A gripper hangs on a rod that slides in a fixed sleeve against a spring, so that it yields when the robot arm overshoots. The rod also carries the air, from a hose fitting at its rear end to the gripper.

- Gripper port: M10 x 1, with 5.6 mm of thread from 2.4 to 8 mm below the rod's shoulder. A flat seat with a 6 mm hole lies 10 mm below it. Above the thread lies 3 mm of rubber with a 9 mm hole; the shoulder squeezes it to 2.4 mm, and this seals the port. Tightened to 2 N m from the side.
- Sleeve: bore 7.00 mm, length 16.5 mm. With the rod extended, the sleeve's rear face is flush with the rod's end.
- Spring between shoulder piece and sleeve: 9.5 mm outside, 8.3 mm inside, fitted at 16 mm, coils closed at 4.5 mm, up to 6 N.
- Stroke at least 8 mm, with a hard stop before the coils close.
- Hose fitting: M5, entering 5.5 mm. Its 9 mm washer is clamped on the rod's end and stops the return.
- Shoulder to the hose fitting's tip: 50 mm at most. The fitting and its washer stand 11 mm behind the rod's end, which leaves 39 mm for the rod.
- Indoor use; 2,000 a year.

Everything but the spanner flats is round, so the rod is turned from 12 mm brass hexagon bar and nickel plated.

The hexagon is 6.5 mm long and gives both the flats and the spring's seat. Above it a collar, 8 mm across, centres the spring with 0.15 mm to spare. The collar is 6 mm long, so it meets the sleeve after 16 - 6 = 10 mm of stroke, 1.5 mm before the coils close.

The shank is 6.94 mm, a sliding fit in the 7.00 mm bore. Its rear edge is broken by only 0.1 mm, because the washer seals on that face. The M5 thread there is 8 mm deep.

The nose has 8 mm of thread and a 2 mm relief below the shoulder. The air bore is 4.2 mm, and 6.5 mm in the nose. Tightening presses the nose's end onto the seat: 25 mm² at about 1,000 N gives 40 MPa.

The model, in build123d:

```python
"""Axial rod."""

import math
from build123d import *

PORT_D = 10
NOSE_L = 10
ROD_AF = 12
SLIDE_D, SLIDE_PLAY = 7, 0.06  # the sleeve's bore, and the rod's play in it; the rod is round, so it can swivel
COLLAR_D = 8
COLLAR_L = 6
AXIAL_HEX_L = 6.5
NOSE_THREAD_L = 8
NECK_D, NECK_L = 8.6, 2  # thread relief
NOSE_BORE_D = 6.5
NOSE_BORE_WEB = 1.5
M5 = 5
M5_DRILL = 4.2
TAP_DEPTH = 8
SLEEVE_L = 16.5
SPRING_L = 16
THREAD_LEAD = 0.7
HEX_BEVEL = 30
DRILL_POINT = 140
EDGE_BREAK = 0.1  # at the rod's rear end, where the washer needs the face
AXIAL_ROD_L = AXIAL_HEX_L + SPRING_L + SLEEVE_L


def corner(across_flats):
    """The radius of a hexagon's corners."""
    return across_flats / math.sqrt(3)


def half_section(points):
    """A closed outline of (radius, z), to be revolved about z."""
    with BuildSketch(Plane.XZ) as section:
        with BuildLine():
            Polyline(*points, close=True)
        make_face()
    return section.sketch


def hexagon(across_flats, z):
    """A hexagon at height z, with two of its flats facing y."""
    with BuildSketch(Plane.XY.offset(z)) as section:
        RegularPolygon(across_flats / 2, 6, major_radius=False)
    return section.sketch


def hex_outline(across_flats, z0, z1, bevel=HEX_BEVEL):
    """(radius, z) over a hexagon whose corners are bevelled at both ends."""
    face, tip = across_flats / 2 - 0.1, corner(across_flats) + 0.1
    drop = (tip - face) * math.tan(math.radians(bevel))
    return [(face, z0), (tip, z0 + drop), (tip, z1 - drop), (face, z1)]


def nose_outline(thread_l):
    """(radius, z) of the M10 x 1 nose, from its tip to the shoulder; a short thread leaves a plain length behind its relief."""
    r, start = PORT_D / 2, thread_l - NOSE_L
    end = start + NECK_L
    return [(r - THREAD_LEAD, -NOSE_L), (r, THREAD_LEAD - NOSE_L), (r, start), (NECK_D / 2, start), (NECK_D / 2, end), *([(r, end), (r, 0)] if end < 0 else [])]


def drill_cone(d, pilot_d=0):
    """How far a drill's point runs on past its full diameter."""
    return (d - pilot_d) / 2 / math.tan(math.radians(DRILL_POINT / 2))


def shank_outline(hex_l, collar_l, length, d, edge):
    """(radius, z) of a rod as turned, from the hexagon to its rear end."""
    collar = hex_l + collar_l
    return [(COLLAR_D / 2, hex_l), (COLLAR_D / 2, collar), (d / 2, collar), (d / 2, length - edge), (d / 2 - edge, length)]


hex_l = AXIAL_HEX_L
collar_l = COLLAR_L
thread_l = NOSE_THREAD_L
length = AXIAL_ROD_L

step = hex_l - NOSE_BORE_WEB
bore = [(M5 / 2, length), (M5 / 2, length - TAP_DEPTH), (M5_DRILL / 2, length - TAP_DEPTH), (M5_DRILL / 2, step + drill_cone(NOSE_BORE_D, M5_DRILL)), (NOSE_BORE_D / 2, step), (NOSE_BORE_D / 2, -NOSE_L)]
with BuildPart() as rod:
    revolve(half_section([*nose_outline(thread_l), *hex_outline(ROD_AF, 0, hex_l), *shank_outline(hex_l, collar_l, length, SLIDE_D - SLIDE_PLAY, EDGE_BREAK), *bore]), axis=Axis.Z)
    extrude(hexagon(ROD_AF, -NOSE_L), amount=NOSE_L + length, mode=Mode.INTERSECT)

result = rod.part
```
